- Links a powered knee to the steering drive beside it on a rover's leg. Six a year.
- Datum: knee axis at the face of the knee's output hub; z outward.
- Output hub: 50 mm spigot that ends at z 0, eight M6 on a 40 mm circle, the first at 22.5°.
- A fixed seal ring, 88 mm across, ends at z −3.5. A 6 mm stop pin stands out of it to z 1.5, on a 76 mm circle, at 225° in mid-swing, when the steering axis lies at 180°.
- Steering housing: flat face at z 12.5, its axis 70 mm from the knee's. M5 threads 77 and 94 mm from the knee, 11 mm to each side; 6 mm pins on the knee axis and 58 mm from it.
- Swing: ±90°, with a hard stop 2° beyond.
- Loads: 200 N m about the knee; or 430 N sideways at the wheel, 354 mm below.

Two parallel faces with holes from both sides suit a plate, so the arm is milled from 6061, 15 mm thick. That fills the space to the steering housing and leaves 1 mm of running gap at the seal ring.

The outline is an 88 mm round at the knee that tapers to 38 mm at the tip. A curved groove, 7 mm wide and 4.5 mm deep, takes the stop pin, and its two ends are the hard stops. No separate stop is needed.

The groove is also the weak section: 10.5 mm thick where the arm is 71 mm wide. Sideways thrust twists it with 430 N x 0.354 m = 152 N m, or 152,000 / (71 x 10.5² / 3) = 58 MPa in shear. The knee's 200 N m bends it edgewise with only 23 MPa.

The M6 heads are sunk, so the steering housing can lie flat over them.

The model, in CadQuery:

```python
"""Knee arm. Here z runs from the knee housing's face, so the output hub's face, the brief's z 0, lies at z 58.5."""

from math import cos, degrees, radians, sin
import cadquery as cq

KNEE_OFFSET = 70  # knee axis to steering axis
KNEE_RANGE = 90
OVERRUN = 2  # degrees from the end of a knee's or steering's range to its hard stop
JOINT_D = 88
SPIGOT_D = 50
GROOVE_W = 7
ARM_STEP, ARM_FACE, ARM_END = 56, 71, 32
ARM_SCREWS, ARM_PINS = [(x, y) for x in (-24, -7) for y in (-11, 11)], [(12, 0), (KNEE_OFFSET, 0)]
KNEE_PCD = 76
KNEE_OUTPUT_Z = 58.5
KNEE_OUTPUT_PCD = 40
KNEE_STOP_Z = (40, 60)
ARM_SCREW_Z = 64.5
KNEE_STOP_ANGLE = 225


def polar(radius, angle):
    return (radius * cos(radians(angle)), radius * sin(radians(angle)))


def arc_groove(diameter, start, sweep, width, z0, z1):
    inner, outer = (diameter - width) / 2, (diameter + width) / 2
    middle, end = start + sweep / 2, start + sweep
    return (
        cq.Workplane("XY", origin=(0, 0, z0))
        .moveTo(*polar(outer, start))
        .threePointArc(polar(outer, middle), polar(outer, end))
        .tangentArcPoint(polar(inner, end), relative=False)
        .threePointArc(polar(inner, middle), polar(inner, start))
        .tangentArcPoint(polar(outer, start), relative=False)
        .close()
        .extrude(z1 - z0)
    )


def stop_groove(diameter, middle, limit, pin, z0, z1):
    """A pin in it meets an end OVERRUN beyond that limit."""
    half = limit + OVERRUN - degrees((GROOVE_W - pin) / diameter)
    return arc_groove(diameter, middle - half, 2 * half, GROOVE_W, z0, z1)


tip = -KNEE_OFFSET - ARM_END
step = cq.Workplane("XY", origin=(0, 0, ARM_STEP))
top = cq.Workplane("XY", origin=(0, 0, ARM_FACE))

arm = (
    step.moveTo(*polar(JOINT_D / 2, -104))
    .threePointArc((JOINT_D / 2, 0), polar(JOINT_D / 2, 104))
    .lineTo(tip, 19)
    .lineTo(tip, -19)
    .close()
    .extrude(ARM_FACE - ARM_STEP)
)

spigot = cq.Workplane("XY", origin=(0, 0, ARM_STEP)).circle(SPIGOT_D / 2).extrude(KNEE_OUTPUT_Z - ARM_STEP)
arm = arm.cut(spigot).faces("<Z").edges(cq.selectors.RadiusNthSelector(0)).chamfer(0.5)
arm = arm.cut(stop_groove(KNEE_PCD, KNEE_STOP_ANGLE, KNEE_RANGE, 6, ARM_STEP, KNEE_STOP_Z[1] + 0.5))

arm = (
    arm.copyWorkplane(top)
    .polarArray(KNEE_OUTPUT_PCD / 2, 22.5, 360, 8)
    .cboreHole(6.6, 11, ARM_FACE - ARM_SCREW_Z)
)
arm = arm.copyWorkplane(top).pushPoints([(x - KNEE_OFFSET, y) for x, y in ARM_SCREWS]).hole(5.5)
arm = arm.copyWorkplane(top).pushPoints([(x - KNEE_OFFSET, y) for x, y in ARM_PINS]).hole(6, 7)

result = arm
```
